- Six cable bushings per cabinet are each pressed against a steel panel, over a rubber gasket, by this part: 1200 a year.
- Datum: panel's front face z = 0, on the bushing's axis.
- The bushing's flange is 80 mm in diameter, with its front at z = 12.4 once the gasket is squeezed. A neck 63 mm in diameter stands out of it to z = 18.4.
- Three M8 studs on a 98 mm circle stand 22.3 mm out of the panel. Their nuts are 6.8 mm high and 15 mm across corners.
- Room: within 80 mm of the axis.
- A cable elbow may be pulled off with 890 N, or 890/3 = 297 N a stud.
- The flange has a conducting coat, which must be earthed to the studs through this part.
- Outdoor cabinet, damp, −40 to 55 °C.

The clamp bears on the flange and is held at three points outside it, so it is loaded in bending between the studs. A flat plate would need thickness there. I take 1.9 mm 304 stainless and turn its rim 6 mm towards the panel, which stiffens all three sides.

A blank is laser cut, its rim is formed in one press stroke, and the holes are pierced afterwards so that forming can't shift them. The metal stays bare, as it has to conduct from flange to studs.

The outline is a triangle with bowed sides. Their middles are 48.5 mm from the axis, which clears the 80 mm flange. The corners are rounded to 12 mm and reach 63 mm, just enough for each nut to sit on the flat.

The rim ends 6.4 mm short of the panel, so the nuts' force goes into flange and gasket. The centre hole is 65 mm, 2 mm over the neck, and the stud holes are 9.5 mm.

The part in FreeCAD (millimetres):

```python
"""Well clamp."""

import math
import FreeCAD as App
import Part
from FreeCAD import Vector

T = 2.66  # the panel's thickness; here it only sets how deep the holes are cut
WELL_HOLE = 65
WELL_STUDS = 98
WELL_CLAMP_T, WELL_CLAMP_RIM, WELL_CLAMP_D, WELL_CLAMP_BOW, WELL_CLAMP_TIP = 1.9, 6, 97, 107, 12
WELL_STUD_HOLE = 9.5
Z = Vector(0, 0, 1)


def pierce(shape, places, wide, depth=2 * T):
    """Round holes, to depth on both sides of the XY plane."""
    return shape.cut([Part.makeCylinder(wide / 2, 2 * depth, p - Z * depth) for p in places])


def circle(d, count, start=0):
    return [Vector(d / 2 * math.cos(a), d / 2 * math.sin(a), 0) for a in (math.radians(start + 360 * k / count) for k in range(count))]


def clamp_outline(grown):
    """A triangle with bowed sides."""
    tip = WELL_CLAMP_TIP + grown
    bow_reach = WELL_CLAMP_BOW - WELL_CLAMP_D / 2
    tip_reach = math.sqrt((WELL_CLAMP_BOW - WELL_CLAMP_TIP) ** 2 - 0.75 * bow_reach ** 2) - bow_reach / 2

    bow_centres = circle(2 * bow_reach, 3, 90)
    tip_centres = circle(2 * tip_reach, 3, 90)
    tip_middles = circle(2 * (tip_reach + tip), 3, 90)
    side_middles = circle(WELL_CLAMP_D + 2 * grown, 3, 150)

    def tangent_point(tip_centre, bow_centre):
        return tip_centre + (tip_centre - bow_centre).normalize() * tip

    edges = []
    for k in range(3):
        bow_centre = bow_centres[k - 1]
        start = tangent_point(tip_centres[k], bow_centres[(k + 1) % 3])
        end = tangent_point(tip_centres[k], bow_centre)
        following = tangent_point(tip_centres[(k + 1) % 3], bow_centre)
        edges.append(Part.Arc(start, tip_middles[k], end).toShape())
        edges.append(Part.Arc(end, side_middles[k], following).toShape())
    return Part.Face(Part.Wire(edges))


def clamp_form(skin, deep=WELL_CLAMP_RIM):
    """The hollow of the well clamp, with a skin of that thickness on it."""
    plan = clamp_outline(skin - WELL_CLAMP_T).translated(Z * skin)
    form = plan.extrude(Z * -(deep + skin))
    top = [e for e in form.Edges if e.CenterOfMass.z > skin - 0.01]
    return form.makeFillet(2 * WELL_CLAMP_T + skin, top)


def make_well_clamp():
    """Its rim is turned toward the panel, and stiffens it between the studs. Here z = 0 is the flange's front, 12.4 out from the panel's face;
    z points away from the panel."""
    outside, hollow = clamp_form(WELL_CLAMP_T), clamp_form(0)
    clamp = outside.cut(hollow)
    clamp = pierce(clamp, [Vector(0, 0, 0)], WELL_HOLE)
    clamp = pierce(clamp, circle(WELL_STUDS, 3, 90), WELL_STUD_HOLE)
    return clamp.removeSplitter()


result = make_well_clamp()
Part.show(result)
```
